Needed: 4,000 a year of a bracket that holds a servo by its tail and ties it to the next limb piece of a small walking robot.

Datum: the servo's output axis at mid-height; x toward the tail, z along the axis. Millimetres.

- Servo case: faces at z ±20.25, 20 wide, tail end at x 30, edges chamfered 0.5. It slides in along x.
- Pilot holes for 2 mm screws: (20, ±7) in one face; (12.7, ±7.3) and (27.3, ±7.3) in the other.
- On each face a disc of 20 turns about the axis, 2.5 off the case.
- Next piece: a flat face at x 36.5, with four M3 clearance holes on a 14 circle at 45°. Screw heads or nuts, up to 3 high, end up on the servo's side.
- The servo stalls at 1.27 N·m.

The servo slides in from one end and is screwed on two faces, which makes this a plain U. At this volume it comes from a progressive die, in 1.5 mm 5052-H32 and 20 mm wide like the case.

The legs stand 40.8 mm apart inside. The 0.15 mm per side covers what a bend may be off, and the screws pull it in. They end 10.2 mm from the axis, just outside the disc's rim.

The web's inner face is at x 35. That leaves 5 mm behind the case, enough for 3 mm of nut and screw end.

Both legs are fixed to the case, so each takes half the stall torque. Outside its bolts the web then twists at 3 × 635 / (20 × 1.5²) = 42 MPa.

Both legs carry both hole patterns, so the cradle fits either way round. Four spare 2 mm holes end 0.2 mm from the bends and are drilled afterwards.

CAD program (CadQuery, mm):

```python
"""Cradle. The origin is the brief's, but x points away from the servo's tail, so the part lies at negative x."""

import math
import cadquery as cq

SHEET = 1.5
M3_CLEAR = 3.2
PILOT_CLEAR = 2.2
SPARE_HOLE = 2
FIT_PLAY = 0.15  # on each side between a leg and the servo's case: what one bend may be off
SERVO_H = 40.5
FACE = SERVO_H / 2
PATTERN, RING, CORNER = 20, 7, 7.3  # pilot holes lie round a point 20 behind the axis
CORNER_HOLES = [(-PATTERN + a * CORNER, b * CORNER) for b in (1, -1) for a in (1, -1)]  # match the case's face with four pilot holes
STRIP = 20
BOLT = RING * math.sqrt(0.5)  # the bolts to the next piece stand at 45 degrees on a 14 circle
BOLT_HOLES = [(a * BOLT, b * BOLT) for a in (1, -1) for b in (1, -1)]
CRADLE_HALF = FACE + FIT_PLAY + SHEET
CRADLE_REACH, CRADLE_END, CRADLE_WINDOW, CRADLE_R = 36.5, 10.2, 8, 2
CRADLE_SPARES = [(-32.3, CORNER), (-32.3, -CORNER)]


inside = (
    cq.Workplane("XY", origin=(-CRADLE_REACH + SHEET, 0, 0))
    .box(CRADLE_REACH - SHEET - CRADLE_END, STRIP, 2 * (CRADLE_HALF - SHEET), centered=(False, True, True))
    .edges("|Y and <X")
    .fillet(SHEET)
)
cradle = (
    cq.Workplane("XY", origin=(-CRADLE_REACH, 0, 0))
    .box(CRADLE_REACH - CRADLE_END, STRIP, 2 * CRADLE_HALF, centered=(False, True, True))
    .edges("|Y and <X")
    .fillet(2 * SHEET)
    .cut(inside)
    .edges("|Z and >X")
    .fillet(CRADLE_R)
)
cradle = (
    cradle.faces(">Z")
    .workplane(origin=(-PATTERN, 0, 0))
    .hole(CRADLE_WINDOW)
    .faces(">Z")
    .workplane(origin=(-PATTERN, 0, 0))
    .polarArray(RING, 0, 360, 4)
    .hole(PILOT_CLEAR)
    .faces(">Z")
    .workplane(origin=(0, 0, 0))
    .pushPoints(CORNER_HOLES)
    .hole(PILOT_CLEAR)
    .faces(">Z")
    .workplane(origin=(0, 0, 0))
    .pushPoints(CRADLE_SPARES)
    .hole(SPARE_HOLE)
)
cradle = (
    cradle.faces("<X")
    .workplane(origin=(0, 0, 0))
    .hole(CRADLE_WINDOW)
    .faces("<X")
    .workplane(origin=(0, 0, 0))
    .pushPoints(BOLT_HOLES)
    .hole(M3_CLEAR)
)

result = cradle
```
